Splits one air supply into five branches inside a flat housing on a therapy glove. Datum: middle of the part, x to the fingers, y across the hand.
- Housing, inside: y = ±28.4, front wall at x = 19.9, 5.4 mm free above the axis and 5.9 below. Screw bosses 7.6 across stand at (11, ±16).
- Housing rear wall: x = -11.5 to -9.9, with 5.1 mm holes at y = ±16.
- Supply hose, 4 mm bore, arrives behind the wall at y = -16. A branch tube, 3 mm bore, leaves there at y = 16.
- Four hand valves stand in front at y = ±8 and ±24. Their barbs, 6 mm long, start at x = 22.5 and point back; tubes of 6 x 3 mm join them.
- A pull on the hose must not reach the valves.
- Air: +100 to -60 kPa.
- 30,000 a year.

With four outlets in a row, a straight rail across the hand is the simplest shape: 8 mm outside, 53.6 long, with one 5 mm bore. The bore is cored from one end and narrows to about 4, so the long pin pulls out. That end is left open for a plug, and the far end keeps 1.5 mm of wall.

The four front barbs start at x = 9, in front of 5.6 mm shoulders. That leaves 13.5 mm to the valves' shoulders, enough for two 6 mm barbs with 1.5 between their tips. Between the barbs there is room for the housing's screw bosses.

At the rear, 5 mm necks pass the wall, and a 7.6 mm flange just inside it takes a pull on the hose. The hose barb has a 4.9 mm crest, the branch barbs 4.4. It is moulded in ABS, parted through the axes so that the barbs lift out, with slides for the passages.

The model, in CadQuery:

```python
"""Distributor."""

import cadquery as cq

BARB = (4.5, 4.9, 2.5, 7.5)  # for tube of 4 mm bore
BRANCH_D = 6
BRANCH_BARB = (4.1, 4.4, 2.2, 6)  # for tube of 3 mm bore
MANIFOLD_L = 33
MANIFOLD_WALL = 1.6
COCK_PITCH = 16
COCK_Y = [(1.5 - k) * COCK_PITCH for k in range(4)]
REAR_Y = (COCK_PITCH, -COCK_PITCH)  # thumb branch, hose
RAIL_X, RAIL_D, RAIL_BORE, RAIL_L, SHANK_D, FLANGE_D = -5, 8, 5, 53.6, 5, 7.6  # distributor
LINK_X = 4


def turned(points):
    """A solid of revolution from (along, radius) points: about x."""
    return cq.Workplane("XY").polyline(points).close().revolve(360, (0, 0, 0), (1, 0, 0))


def barb(size=BARB):
    """A hose barb along +x."""
    stem, crest, _, length = size
    return turned([(0, 0), (0, stem / 2), (length - 3.5, stem / 2), (length - 3, crest / 2), (length, stem / 2 - 0.1), (length, 0)])


def airway(d, start, end, slope=0.01):
    """A cored passage along x, which narrows a little from start to end."""
    return turned([(start, 0), (start, d / 2), (end, d / 2 - abs(end - start) * slope), (end, 0)])


REAR_ROOT = -MANIFOLD_L / 2 - 0.2 - RAIL_X  # where the rear barbs begin, from the rail


def distributor_cores():
    """Passages by the way their pins leave."""
    return {"+Y": [airway(RAIL_BORE, RAIL_L / 2, -RAIL_L / 2 + 1.5).rotate((0, 0, 0), (0, 0, 1), 90)],
            "+X": [airway(BRANCH_BARB[2], LINK_X - RAIL_X + BRANCH_BARB[3], 0, 0.005).translate((0, y, 0)) for y in COCK_Y],
            "-X": [airway(size[2], REAR_ROOT - size[3], 0, 0.005).translate((0, y, 0)) for y, size in zip(REAR_Y, (BRANCH_BARB, BARB))]}


rail = cq.Workplane("XZ").circle(RAIL_D / 2).extrude(RAIL_L / 2, both=True)

branch = barb(BRANCH_BARB).union(airway(BRANCH_D - 0.4, 0, RAIL_X - LINK_X, 0))
for y in COCK_Y:
    rail = rail.union(branch.translate((LINK_X - RAIL_X, y, 0)))

wall = -MANIFOLD_WALL - 0.5  # a flange inside the wall takes a pull on the hose
shank = turned([(0, 0), (0, SHANK_D / 2), (wall, SHANK_D / 2), (wall, FLANGE_D / 2), (wall - 1.4, FLANGE_D / 2), (wall - 1.4, SHANK_D / 2), (REAR_ROOT, SHANK_D / 2), (REAR_ROOT, 0)])
for y, size in zip(REAR_Y, (BRANCH_BARB, BARB)):
    rear = shank.union(barb(size)).rotate((0, 0, 0), (0, 0, 1), 180)
    rail = rail.union(rear.translate((REAR_ROOT, y, 0)))

for cores in distributor_cores().values():
    for core in cores:
        rail = rail.cut(core)

result = rail
```
